- Drives one rubber track of a stair-climbing platform; 400 a year.
- Datum: the drive's axis and the track's middle plane.
- Track: pitch 72 mm along its cords, which lie 12 outside the running face. Drive holes 40 long and 20 wide, in a carcass 18 thick.
- Guide lugs stand 26 inward from the running face, with 13 free on each side of the middle plane.
- Drive hub: 180 mm pilot, flange 240 across with its face 8 inboard of the middle plane, five M12 threads on a 215 circle. The flange reaches under the lugs.
- Torque: 770 N m peak, 1,600 N m when the brake holds. Speed up to 38 rpm.
- Works in grit and water.

Tooth count comes first. Fourteen pitches of 72 mm put the cords at a radius of 160 mm and the running face at 148. The lug tips then pass at 122, just outside the hub's 120 mm flange radius; thirteen teeth would bring them to 111, into the flange.

Strength is easy. If one tooth takes the whole brake load, 10 kN at 12 mm above its 34 × 16 mm root gives about 39 MPa. Grit decides the material: wear plate of 450 HB, with the teeth laser-cut.

The plate is 20 mm thick, which would fill the track's 20 mm holes. Outside a 244 mm circle it is therefore milled to 16, leaving 2 mm a side in the holes and 5 mm to the lugs. The bore is milled in the same set-up, so the rim runs square to the pilot. Its 1 mm lead-in is at the inboard end, which goes onto the pilot first; a chamfer at the outboard end would leave a sharp edge to start on the pilot. Tips end at a radius of 165 mm, inside the carcass.

The model, in build123d:

```python
"""Sprocket."""

import math
from build123d import *

UP = (Align.CENTER, Align.CENTER, Align.MIN)
CLEAR = {3: 3.4, 4: 4.5, 5: 5.5, 6: 6.6, 8: 9, 10: 11, 12: 13.5, 16: 17.5}  # clearance holes by thread
SPROCKET_R = 148
TEETH = 14
TOOTH_TIP_R, TOOTH_ROOT_W, TOOTH_TIP_W, TOOTH_T = 165, 34, 16, 16
SPROCKET_T, SPROCKET_BOSS_D = 20, 244
SPROCKET_PCD, SPROCKET_BOLTS, SPROCKET_PHASE = 215, 5, 8
LEAD_IN = 1
DRIVE_HUB_D = 180


def polar(r, angle):
    return r * math.cos(math.radians(angle)), r * math.sin(math.radians(angle))


def ring_of(d, count, phase=0):
    return [polar(d / 2, phase + 360 * k / count) for k in range(count)]


def outline(points, r=0):
    """A polygon with its corners rounded."""
    with BuildSketch() as sketch:
        Polygon(*points, align=None)
        if r:
            fillet(sketch.vertices(), r)
    face = sketch.face()
    return face if face.normal_at().Z > 0 else -face


SPROCKET_HOLES = ring_of(SPROCKET_PCD, SPROCKET_BOLTS, SPROCKET_PHASE)

root = math.sqrt(SPROCKET_R**2 - (TOOTH_ROOT_W / 2) ** 2)
with BuildPart() as sprocket:
    with BuildSketch(Plane.XY.offset(-TOOTH_T / 2)) as plan:
        Circle(SPROCKET_R)
        with PolarLocations(0, TEETH, -90):
            add(outline([(root, -TOOTH_ROOT_W / 2), (TOOTH_TIP_R, -TOOTH_TIP_W / 2), (TOOTH_TIP_R, TOOTH_TIP_W / 2), (root, TOOTH_ROOT_W / 2)]))
        fillet(plan.vertices(), 6)
    extrude(amount=TOOTH_T)
    with Locations((0, 0, -TOOTH_T / 2)):
        Cylinder(SPROCKET_BOSS_D / 2, SPROCKET_T, align=UP)
    Hole(DRIVE_HUB_D / 2)  # H8 on the drive's hub
    chamfer(sprocket.faces().sort_by(Axis.Z)[0].inner_wires()[0].edges(), LEAD_IN)  # the inboard end goes onto the pilot first
    with Locations(*SPROCKET_HOLES):
        Hole(CLEAR[12] / 2)

result = sprocket.part
```
